- Lets an interlock rod, or a catch, bar a circuit breaker's closing half-shaft.
- Datum: the half-shaft's axis, at rest; millimetres forward and up.
- Half-shaft: a flat 3.5 up, 22.2 long between shoulders, tapped M4 in its middle. Closing turns it 12°, front rising; it lets the latch go at 7.4°.
- Rod: 5 thick, upright, 18 forward, its end 14.8 up; it moves 8.8 down, until it stands on this finger. Its sleeve, 14 in diameter, is set on it at assembly, 0.2 above the turned finger, with its underside 48.1 up. Closing must be free with the rod up, and barred from 1.8 down.
- Rod's guide: a 12 mm bar lying across, 18 forward and 32 up.
- Catch: when applied, its tongue lies 14 to 21 forward, underside 6.3 up, and must bar closing.
- Room: a wall 30 behind.
- Load: the closing coil's 50 N, 38 up.
- Indoors, up to 40 °C; 2,000 a year.

The rod's guide lies between the two things that must stop this finger, so it is a C that reaches round the guide from behind. It is cut by laser from 2.5 mm S355, bent twice, stiffened by two welded cheeks and then zinc-plated.

The lower leg reaches 20 mm forward, with its top 0.3 mm under the catch's tongue. The upper leg's tip, 28 mm forward and 43 up, rises to 28 sin 12° + 43 cos 12° = 47.9 mm: just under the raised sleeve, but against a lowered one.

Turning also carries that leg back by about 9 mm, so a 6.5 mm slot, open to the front, lets the rod through. With the rod fully down, the sleeve enters a 15 mm eye.

An 8 mm hole above the 4.5 mm screw hole passes the screw's head. The coil presses the tip up with 50 × 38 / 22 = 86 N. The fork is weakest at its eye, where 7.5 mm of width remains 12 mm behind the tip: 86 × 12 / (7.5 × 2.5² / 6) = 132 MPa.

Without cheeks the C springs. Its upper leg is 42 mm long, and its back 37 mm high at a mean lever of 39 mm, so the tip gives by 86 × (42³ / 3 + 39² × 37) / (210,000 × 22 × 2.5³ / 12) = 1.2 mm. Under the coil's load closing is then barred only from about 1.8 + 1.2 = 3 mm down, not from 1.8. So a 2.5 mm cheek on each side, within the 22 mm, is welded to the back and both legs, with its seams ground flush. The cheeks end 10 mm forward, 2 mm short of the guide. Only the fork's last 18 mm can still bend, by at most 86 × 18³ / (3 × 210,000 × 7 × 2.5³ / 12) = 0.09 mm.

To make up for that, the rod's designer is asked to have the sleeve set 0.1 mm above the turned finger, not 0.2, which puts its underside 47.98 mm up. Where the latch lets go, the tip stands 28 sin 7.4° + 43 cos 7.4° = 46.25 mm up, so closing is barred from 47.98 − 46.25 + 0.09 = 1.8 mm down. With the sleeve set at 0.2 it is barred from 1.9.

At 22 mm wide, the finger fits between the flat's shoulders and can't twist.

The part in CadQuery (millimetres):

```python
"""Blocking finger. Its lower leg lies under the catch's tongue. The fork on its upper leg rises against the interlock rod's sleeve as soon as the rod has left its rest;
further down the sleeve enters the fork's eye. Built up from the half-shaft's flat, 3.5 above its axis; x points forward"""

import cadquery as cq

O = (0, 0)

CLEAR = {3: 3.4, 4: 4.5, 5: 5.5, 6: 6.6, 8: 9, 10: 11, 12: 13.5}
CLOSE_SHAFT = (132, 303)
END_FLAT = 3.5
FINGER_T = 2.5
FINGER_L = 20
FINGER_W = 22
CHEEK_END, SEAM = 10, 0.5  # the cheeks' front, 2 short of the rod's guide, and how far their welds reach into the sheet
FORK_BACK, FORK_TIP, FORK_TOP = 15, 28, 43  # the blocking finger's upper leg: behind, before and above its half-shaft
LOCK_ROD_Y = 114
LOCK_ROD_D = 5
BLOCK_D = 14

CAP_HEADS = {3: (5.5, 2.5), 4: (7, 3), 5: (8.5, 4), 6: (10, 5), 8: (13, 6), 10: (16, 8), 12: (18, 10), 16: (24, 14)}  # ISO 4762: head, key

high, rod = FORK_TOP - END_FLAT, CLOSE_SHAFT[0] - LOCK_ROD_Y
slot_end, slot_w = FORK_TIP + 1, LOCK_ROD_D + 1.5
inner = FINGER_T - FORK_BACK

# the bent sheet
finger = (
    cq.Workplane("XZ")
    .polyline([
        (FORK_TIP, high),
        (-FORK_BACK, high),
        (-FORK_BACK, 0),
        (FINGER_L, 0),
        (FINGER_L, FINGER_T),
        (inner, FINGER_T),
        (inner, high - FINGER_T),
        (FORK_TIP, high - FINGER_T),
    ])
    .close()
    .extrude(FINGER_W / 2, both=True)
)
finger = finger.edges("|Y").filter(lambda e: abs(e.Center().x - inner) < 0.01).fillet(FINGER_T)
finger = finger.edges("|Y and <X").fillet(2 * FINGER_T)
finger = finger.edges("|Z").filter(lambda e: e.Center().x > FINGER_L - 1).fillet(2)

# a cheek on each side, which keeps the sleeve from pressing the C together
for y in (FINGER_W / 2, FINGER_T - FINGER_W / 2):
    finger = finger.union(
        cq.Workplane("XZ", origin=(0, y, 0))
        .polyline([
            (inner - SEAM, FINGER_T - SEAM),
            (CHEEK_END, FINGER_T - SEAM),
            (CHEEK_END, high - FINGER_T + SEAM),
            (inner - SEAM, high - FINGER_T + SEAM),
        ])
        .close()
        .extrude(FINGER_T)
    )

# holes and fork, from the top of the upper leg
finger = (
    finger.copyWorkplane(cq.Workplane("XY", origin=(0, 0, high)))
    .pushPoints([O]).hole(CLEAR[4], high + 1)
    .pushPoints([O]).hole(CAP_HEADS[4][0] + 1, FINGER_T)  # its screw goes in here
    .pushPoints([(rod, 0)]).hole(BLOCK_D + 1, FINGER_T)
    .pushPoints([((rod + slot_end) / 2, 0)])
    .slot2D(slot_end - rod + slot_w, slot_w)
    .cutBlind(-FINGER_T)
)

result = finger
```
